- Joins a saw's control box to the wider operating console on top. Measured from the box's front left corner.
- Box: sheet steel, 126.5 mm wide and 140 mm deep, open at the top.
- Console hood: lifts off for wiring. Inside it spans from -52.5 to 174.5 mm across and from -16.5 to 155.5 mm in depth. M4 screws come through both its sides at 8 and 131 mm depth, 10 mm above the box.
- Front and back joints need a foam seal, 1.35 mm when pressed.
- Three wire bundles, up to 9 mm thick, and cooling air pass between box and console. The bundles need strain relief.
- A power supply, 51 x 62 mm with two M4 fixings 74 mm apart, needs a place.
- The operator may push on the console with 100 N.
- 2,000 a year.

This is one piece of 1.52 mm DC01, laser cut with two bends and welded to the box. It is 226 mm wide, and its upturned sides, 18 mm high, go inside the hood's. They carry pressed-in M4 nuts, and the hood can be screwed on from outside. The hood is 227 mm wide inside. A tray of the same width would have no play, and powder coat of about 0.08 mm on each of the four faces would make it 0.3 mm too wide. So it is 0.5 mm narrower at each side, which leaves about 0.7 mm in all after coating; the screws then draw the sides together. At front and back the tray stops 1.35 mm short of the hood, for the foam.

A large opening over the box lets wires and air through. One front corner stays closed, and there three pairs of slots leave bridges 6 mm wide, to which the bundles are tied. The power supply is fixed to the part that overhangs to the right.

The overhang to the left is longer, and so the weak side. A push of 100 N at its edge, 52 mm from the box, bends a strip 169 mm wide: about 80 N/mm² and 0.5 mm, which thin sheet can bear. The tray is powder coated together with the box.

CAD program (OpenSCAD, mm):

```openscad
// Console tray. Origin at the box's lower front left corner; the tray lies on the box's top, at BOX_H.

$fn = 96;
eps = 0.01;

SHEET_THIN = 1.52;
CLINCH_4_HOLE = 5.4;  // self-clinching nut, M4: hole
BOX_W = 128;  // with the sheet of its side cover; the box itself ends at 126.48
BOX_D = 140;
BOX_H = 214;
CONSOLE_X = [-54, 176];
CONSOLE_Y = [-18, 157];
FOAM_FITTED = 1.35;
SIDE_PLAY = 0.5;  // at each side, for the powder coat on tray and hood
CHEEK_SCREW_Y = [8, 131];
CHEEK_SCREW_Z = BOX_H + 10;
SUPPLY_AT = [141, 104];
SUPPLY_HOLES = 74;
// tie bridges in the tray, in front of its way for the wires
BRIDGE_X = [85, 99, 113];  // buttons, mains, cord
BRIDGE_Y = 17;
TRAY_WAY_Y = 30;

SUPPLY_STUD_XY = [for (side = [-1, 1]) [SUPPLY_AT[0], SUPPLY_AT[1] + side * SUPPLY_HOLES / 2]];

t = SHEET_THIN;
left = CONSOLE_X[0] + t + SIDE_PLAY;
right = CONSOLE_X[1] - t - SIDE_PLAY;
front = CONSOLE_Y[0] + t + FOAM_FITTED;
back = CONSOLE_Y[1] - t - FOAM_FITTED;
top = BOX_H + 18;

// A rectangle from low to high with its two lower corners rounded.
module trough(low, high, r) {
    hull() {
        for (x = [low[0] + r, high[0] - r])
            translate([x, low[1] + r]) circle(r);
        translate([low[0], high[1] - 1]) square([high[0] - low[0], 1]);
    }
}

// Sheet of thickness t, bent up at both sides with an inside radius of t.
module folded() {
    translate([0, back, 0])
        rotate([90, 0, 0])
            linear_extrude(back - front)
                difference() {
                    trough([left, BOX_H], [right, top], 2 * t);
                    trough([left + t, BOX_H + t], [right - t, top + 1], t);
                }
}

module way() {
    offset(r = -3) offset(delta = 3)  // inner corner
        offset(r = 3) offset(delta = -3)  // outer corners
            polygon([
                [9, 4], [76, 4], [76, TRAY_WAY_Y], [BOX_W - 8, TRAY_WAY_Y],
                [BOX_W - 8, BOX_D - 12], [9, BOX_D - 12]
            ]);
}

difference() {
    folded();

    // way for the wires and the air
    translate([0, 0, BOX_H - eps])
        linear_extrude(t + 2 * eps) way();

    // tie bridges
    for (x = BRIDGE_X, side = [-1, 1])
        translate([x + side * 4.5 - 1.5, BRIDGE_Y - 3, BOX_H - eps])
            cube([3, 6, t + 2 * eps]);

    // supply studs
    for (p = SUPPLY_STUD_XY)
        translate([p[0], p[1], BOX_H - eps])
            cylinder(d = 4, h = t + 2 * eps);

    // cheek screws
    for (y = CHEEK_SCREW_Y)
        translate([left - eps, y, CHEEK_SCREW_Z])
            rotate([90, 0, 90])
                cylinder(d = CLINCH_4_HOLE, h = right - left + 2 * eps);
}
```
